A mower's battery box stands above its frame on two supports, one along each side, with the blade motor moving up and down between them. Datum for one support: its outer face, mid-length, top of frame; inward and up positive, in mm.

- Frame: cross tubes 50 wide, centred 265 either way along.
- Foot brackets on them: upright faces start 286.6 along and lean outward 12°. M6 threads are 53 inward, 17 up the slope.
- Box floor: underside at 152, ends 322 along. M5 screws at 20 inward (−215, 0, 215 along) and 44 inward (±160).
- A cable gland under the floor, 42 across, at 88 inward, 95 along.
- Blade motor's near side: 198 inward at mid-length.
- Box: 45 kg, with 3 g bumps, on both supports.
- Clippings, rain; 120 a year.

Each support carries 45 × 9.81 × 3 / 2 = 660 N, mostly straight down. A folded sheet does this with little weight: 3 mm 5052 aluminium, laser cut, bent on three edges and left bare, as it doesn't rust.

The side wall widens upward by 12° at each end, matching the foot brackets and reaching the floor's full length. The top edge folds inward as a 60 mm lip. It takes all five floor screws and stops 7 mm short of the cable gland.

Both ends fold inward too, 103 mm deep at the foot and 192 at the top. They stiffen the wall against buckling and sideways sway, and lie at the ends, away from the motor. One M6 screw through each end flange fixes it to its bracket. Even if a screw took its corner's whole 330 N, it would press on the sheet at only 330 / (6 × 3) = 18 MPa.

The bottom edge stays unfolded and stands on the cross tubes.

CAD program (FreeCAD, mm):

```python
"""Housing leg. Its outer face lies in x = 0, and it folds toward -x."""

import FreeCAD as App
import Part
from FreeCAD import Vector
from math import cos, radians, sin, tan

SIDES = (-1, 1)
UP = Vector(0, 0, 1)
LEFT = Vector(-1, 0, 0)
SKIN = 2
SHEET = 3
PLATE = 5
FOOT_T = 6
BEND_R = {SKIN: 2, SHEET: 4, PLATE: 6, FOOT_T: 7}
TUBE = 50
CLEAR = {3: 3.4, 4: 4.5, 5: 5.5, 6: 6.6, 8: 9, 10: 11, 12: 13}
FRAME_Z = 235
FRAME_TOP = FRAME_Z + TUBE / 2
HOOD_X = 288
BOX_Y, LEG_TOP, LEG_LEAN, LEG_LIP = 322, 412, 12, 60
LEG_INNER = (185, 96)  # from the mower's middle to the end flanges' inner edges, at the foot and the top
LEG_FOOT_Y = BOX_Y - (LEG_TOP - FRAME_TOP) * tan(radians(LEG_LEAN))
FOOT_X = 235
FOOT_SCREW = 17
FOOT_Y = LEG_FOOT_Y - SHEET / cos(radians(LEG_LEAN))
HOOD_SCREWS = [(s * 268, y) for s in SIDES for y in (-215, 0, 215)]
FLOOR_SCREWS = [(s * 244, y) for s in SIDES for y in (-160, 160)]


def mirrored(points):
    """The whole outline from its right half."""
    return [*points, *[(-x, y) for x, y in points[::-1]]]


def prism(points, direction):
    """Extrudes the closed polygon through the points."""
    return Part.Face(Part.makePolygon([*points, points[0]])).extrude(direction)


def flange(start, end, out, up, t, outline):
    """A square edge flange. start, end: the sheet's edge on the outside of the bend; outline: (along, height over that face)."""
    along, r = end - start, BEND_R[t]
    centre = start + up * (r + t)
    middle = (out - up).normalize()
    outer, inner = [Part.Arc(centre - up * k, centre + middle * k, centre + out * k).toShape() for k in (r + t, r)]
    section = Part.Wire([
        outer,
        Part.makeLine(centre + out * (r + t), centre + out * r),
        inner,
        Part.makeLine(centre - up * r, centre - up * (r + t)),
    ])
    direction = Vector(along).normalize()
    leaf = [start + out * (r + t) + direction * a + up * h for a, h in [(0, r + t), (along.Length, r + t), *outline]]
    return [Part.Face(section).extrude(along), prism(leaf, out * -t)]


def holes(d, points, way=UP, length=20):
    """Cutters for holes along way, to both sides of each point."""
    return [Part.makeCylinder(d / 2, length, p - way * (length / 2), way) for p in points]


def leg_screw(s):
    """Where a foot's screw meets the outside of the leg's end flange: along the leg, height over the frame."""
    return s * (FOOT_Y + FOOT_SCREW * sin(radians(LEG_LEAN)) + SHEET * cos(radians(LEG_LEAN))), FOOT_SCREW * cos(radians(LEG_LEAN)) - SHEET * sin(radians(LEG_LEAN))


height, bend, lean = LEG_TOP - FRAME_TOP, BEND_R[SHEET] + SHEET, radians(LEG_LEAN)
low = LEG_FOOT_Y - bend / cos(lean)
high = low + (height - bend) * tan(lean)
slant = (height - bend) / cos(lean)

leg = prism([Vector(0, y, z) for y, z in mirrored([(low, 0), (high, height - bend)])], LEFT * SHEET)
flanges = flange(Vector(0, 22 - BOX_Y, height - bend), Vector(0, BOX_Y - 22, height - bend), UP, LEFT, SHEET,
                 [(2 * (BOX_Y - 22) - LEG_LIP, LEG_LIP), (LEG_LIP, LEG_LIP)])
cutters = []
foot, top = bend * tan(lean), height / cos(lean) + 0.5
for s in SIDES:
    out = Vector(0, s * cos(lean), -sin(lean))
    flanges += flange(Vector(0, s * low + s * foot * sin(lean), foot * cos(lean)), Vector(0, s * high, height - bend), out, LEFT, SHEET,
                      [(slant - foot, bend + 3), (top - foot, bend + 3), (top - foot, HOOD_X - LEG_INNER[1]), (0, HOOD_X - LEG_INNER[0])])
    cutters += holes(CLEAR[6], [Vector(FOOT_X - HOOD_X, *leg_screw(s))], out)
cutters += holes(CLEAR[5], [Vector(x - HOOD_X, y, height) for x, y in HOOD_SCREWS + FLOOR_SCREWS if x > 0])

leg = leg.multiFuse(flanges).removeSplitter()
result = leg.cut(cutters)
Part.show(result)
```
